This pulley drives the rubber-like toothed track of a pool robot. The track is 22 mm wide, with 10.6 mm pitch and inner teeth 2.6 mm high, and its pitch line lies 1.5 mm above its inner face. Take the flange of the neighbouring pinion as zero: a 16 mm hexagon on the motor shaft reaches 12 mm out from it, and a fixed 12 mm spigot comes the other way, with its tip at 17.5 mm and its shoulder at 26.3 mm. A 28 x 12 x 8 mm ball bearing with acetal rings and glass balls belongs between spigot and pulley. Shaft and spigot may be slightly out of line. Torque is 2.5 N m at 80 rpm and 5 N m at a stall, with up to 270 N across the axis. It runs in chlorinated water; 40,000 a year.

The bearing sets the smallest pulley. Twelve grooves would put the groove floors at a radius of 15.7 mm, with only 1.7 mm of plastic round a 28 mm bearing. I take 15 grooves, whose floors lie at about 20.8 mm. That leaves room for a separate ring round the bearing, so its press fit doesn't distort the teeth.

Acetal suits wet running and holds a moulded tooth well. The hexagon hole is 16.4 mm across: its 0.4 mm of play takes up the offset between motor and spigot, and the bearing centres the outer end. The bearing's middle lies 10 mm further out than the track's, so under load the pulley tips until the hexagon bears too: at 270 N, the motor shaft takes about 130 N if they touch at the hole's mouth, but about 285 N if they touch at the hexagon's end, where the hole's draft makes it tightest. The motor's bearings must stand the higher figure. The bearing is pressed in flush with the outer face, which leaves 0.8 mm to the spigot's shoulder.

A flange of 57 mm keeps the track on at the outer side, and the pinion's flange does so at the other. Both faces are cored out, with six ribs at the back, to keep walls thin.

The model, in CadQuery:

```python
"""Drive pulley. x runs outward along the axis; the pinion's flange, the brief's zero, lies at x = 168."""

import math
import cadquery as cq

THIN = 2.5
RIB_DRAFT = 0.6
BAND = 3.0
TOOTH_PITCH = 10.6
TOOTH_H = 2.6
PULLEY_TEETH = 15
PULLEY_R = PULLEY_TEETH * TOOTH_PITCH / math.tau  # pitch radius
FLANGE_X = 191
PULLEY_FLANGE_R = 28.5
WHEEL_END = FLANGE_X + THIN
HEX_PLAY = 0.4
BEARING_D = 28
BEARING_W = 8
HEX_AF, ADAPTOR_X, ADAPTOR_L = 16, 152, 28
TUBE_TO = 168


def slope(degrees):
    return math.tan(math.radians(degrees))


def polar(radius, degrees):
    return radius * math.cos(math.radians(degrees)), radius * math.sin(math.radians(degrees))


def turned(points):
    """A profile of (x, radius) points, revolved about the x axis."""
    return cq.Workplane("XY").polyline(points).close().revolve(360, (0, 0, 0), (1, 0, 0))


def hexagon(across, start, end, draft):
    """A hexagonal prism, across its flats at start, drawn in by the draft at end."""
    gap = abs(end - start) * slope(draft)
    wires = [
        cq.Wire.makePolygon([cq.Vector(x, *polar(flats / math.sqrt(3), 60 * k)) for k in range(6)], close=True)
        for x, flats in ((start, across), (end, across - 2 * gap))
    ]
    return cq.Workplane(obj=cq.Solid.makeLoft(wires, True))


def sprocket(pitch_r, count, start, end, first):
    """A rim with grooves for the track's teeth, drawn in from start to end."""
    wires = []
    for x in (start, end):
        shy = abs(x - start) * slope(0.65)
        top, root = pitch_r - BAND / 2 - shy, pitch_r - BAND / 2 - TOOTH_H - 0.4 - shy
        mouth, floor = math.degrees((3.1 + shy) / top), math.degrees((2.0 + shy) / root)
        outline = cq.Workplane("YZ", origin=(x, 0, 0)).moveTo(*polar(top, first - mouth))
        for k in range(count):
            a = first + 360 * k / count
            outline = (
                outline.lineTo(*polar(root, a - floor))
                .lineTo(*polar(root, a + floor))
                .lineTo(*polar(top, a + mouth))
                .threePointArc(polar(top, a + 180 / count), polar(top, a + 360 / count - mouth))
            )
        wires.append(outline.close().val())
    return cq.Workplane(obj=cq.Solid.makeLoft(wires, True))


def web_rib(inner, outer, root, tip):
    gap = abs(tip - root) * slope(RIB_DRAFT)
    return (
        cq.Workplane("YZ", origin=(root, (inner + outer) / 2, 0))
        .rect(outer - inner, 1.6)
        .workplane(offset=tip - root)
        .rect(outer - inner - 2 * gap, 1.6 - 2 * gap)
        .loft(ruled=True)
    )


def make_drive_pulley():
    floor = ADAPTOR_X + ADAPTOR_L + 0.2
    flange = (
        cq.Workplane("YZ", origin=(FLANGE_X, 0, 0))
        .circle(PULLEY_FLANGE_R)
        .extrude(THIN)
        .faces(">X")
        .edges()
        .fillet(1.5)
    )
    pulley = sprocket(PULLEY_R, PULLEY_TEETH, FLANGE_X, TUBE_TO, 90).union(flange)
    pulley = pulley.cut(turned([(TUBE_TO, 11.2), (floor, 11.4), (floor, 18.3), (TUBE_TO, 18.5)]))

    rib = web_rib(10.5, 19.2, floor + 1, TUBE_TO + 0.5)
    for k in range(6):
        pulley = pulley.union(rib.rotate((0, 0, 0), (1, 0, 0), 30 + 60 * k))

    seat = WHEEL_END - BEARING_W  # the bearing's acetal ring is pressed home on this shoulder
    bore = turned([
        (floor, 0), (floor, 5), (floor + THIN, 5), (floor + THIN, 12), (seat, 12),
        (seat, BEARING_D / 2 - 0.04), (WHEEL_END - 0.6, BEARING_D / 2 - 0.04),
        (WHEEL_END, BEARING_D / 2 + 0.5), (WHEEL_END, 0),
    ])
    groove = turned([(floor + THIN, 16.5), (WHEEL_END, 16.3), (WHEEL_END, 19), (floor + THIN, 18.7)])
    return (
        pulley.cut(bore)
        .cut(groove)
        .cut(hexagon(HEX_AF + HEX_PLAY, floor, TUBE_TO, -RIB_DRAFT))
        .cut(hexagon(HEX_AF + 1.5, TUBE_TO, TUBE_TO + 0.7, 45))
    )


result = make_drive_pulley()
```
